- Plate at the end of a toy forearm that carries both fingers of a pincer.
- Datum: elbow shaft, x forwards along the centreline, z up from the plate's mid-plane.
- Finger pivots: 2 mm pins at x = 120.5, 20.2 mm either side of the centreline. Each takes about 6 N.
- Forearm sides: upright 3 mm plates, centred 12 mm either side, ending at x = 99. They are slotted from the front back to x = 85.
- A keel below, 3 mm thick, ties this plate to the forearm. Its 10 mm tab is centred at x = 86.
- Two more pins join links to the fingers and hang down to z = -2.9. Each moves from (120.5, 6.9) with the fingers shut to (129, 10) with them open, mirrored on the other side.
- Slid in by a child, without glue. 20,000 a year.

The fingers need two pivots far apart and a clear space between them for the moving link pins. A flat plate of 3 mm plywood does this, and the laser cuts its outline and joints together.

It runs from x = 78 to 125. The rear is 37 mm wide and steps out to 47 mm, and round 9 mm ears surround the 2.2 mm pivot holes. The front is cut out in a wide notch, 12 mm across at its root at x = 114 and opening at 45°. Without it, the link pins would strike the plate. With the fingers shut, they clear its edge by about 3 mm.

Two slots, 7 mm deep, open at the rear and interlock with those in the forearm sides, so the plate can't tilt or twist. It could still slide out forwards, and the keel's tab in a tight slot at x = 86 stops that.

CAD program (build123d, mm):

```python
"""Palm. Drawn with its underside at z = 0, so the brief's mid-plane lies at z = 1.5 here."""

from build123d import *

T = 3.0
PRESS = 0.08  # every fixed slot is this much shorter and narrower than its tab; the length grips in any sheet, and T is set to each batch by a test comb
SLOT = T - PRESS
TAB = 10
TAB_LEAD_IN = 0.5  # at the corners of each tab and the mouth of each halving
CORNER = 2
PIVOT_D = 2.2
SIDE_PLAY = 0.3  # on each side of a link in its fork
BARREL_D = 14
CRADLE_INNER = BARREL_D / 2 + 0.2
CRADLE_OUTER = CRADLE_INNER + T
FORK_INNER = CRADLE_OUTER + SIDE_PLAY  # from the centreline to the inner face of each forearm side
KEEL_TABS = (39, 86)
HALVING_AT = 85
PALM_FROM, PALM_WING, PALM_STEP, PALM_HALF = 78, 18.5, 93.5, 23.5
PALM_NOTCH, PALM_NOTCH_HALF, PALM_EAR_D = 114, 6, 9
FINGER_AT = 120.5
FINGER_X = 20.2
BOTH = (-1, 1)


def slots(places, length=TAB, turn=0):
    """Slots that take tabs by a light press."""
    with Locations(*places):
        Rectangle(length - PRESS, SLOT, rotation=turn, mode=Mode.SUBTRACT)


def halvings(mouths, depth, turn=0):
    """Open slots with a lead-in, given by the point where they open in the edge."""
    with Locations(*mouths):
        Rectangle(SLOT, 2 * depth, rotation=turn, mode=Mode.SUBTRACT)
        RegularPolygon(SLOT / 2 + TAB_LEAD_IN, 4, mode=Mode.SUBTRACT)


def holes(places, d=PIVOT_D):
    with Locations(*places):
        Circle(d / 2, mode=Mode.SUBTRACT)


def corners(sketch, points):
    return [sketch.vertices().sort_by_distance((*p, 0))[0] for p in points]


FORK_MIDDLES = [s * (FORK_INNER + T / 2) for s in BOTH]

step, notch = PALM_HALF - PALM_WING, FINGER_AT + PALM_EAR_D / 2 - PALM_NOTCH
half = [(PALM_FROM, PALM_WING), (PALM_STEP, PALM_WING), (PALM_STEP + step, PALM_HALF), (FINGER_AT, PALM_HALF),
        (PALM_NOTCH + notch, FINGER_X), (PALM_NOTCH + notch, PALM_NOTCH_HALF + notch), (PALM_NOTCH, PALM_NOTCH_HALF)]
with BuildPart() as palm:
    with BuildSketch() as outline:
        Polygon(*[(u, -x) for u, x in half], *reversed(half), align=None)
        fillet(corners(outline, [(u, s * x) for u, x in (*half[:3], *half[-2:]) for s in BOTH]), CORNER)
        with Locations(*[(FINGER_AT, s * FINGER_X) for s in BOTH]):
            Circle(PALM_EAR_D / 2)
        holes([(FINGER_AT, s * FINGER_X) for s in BOTH])
        slots([(KEEL_TABS[1], 0)])
        halvings([(PALM_FROM, x) for x in FORK_MIDDLES], HALVING_AT - PALM_FROM, 90)
    extrude(amount=T)

result = palm.part
```
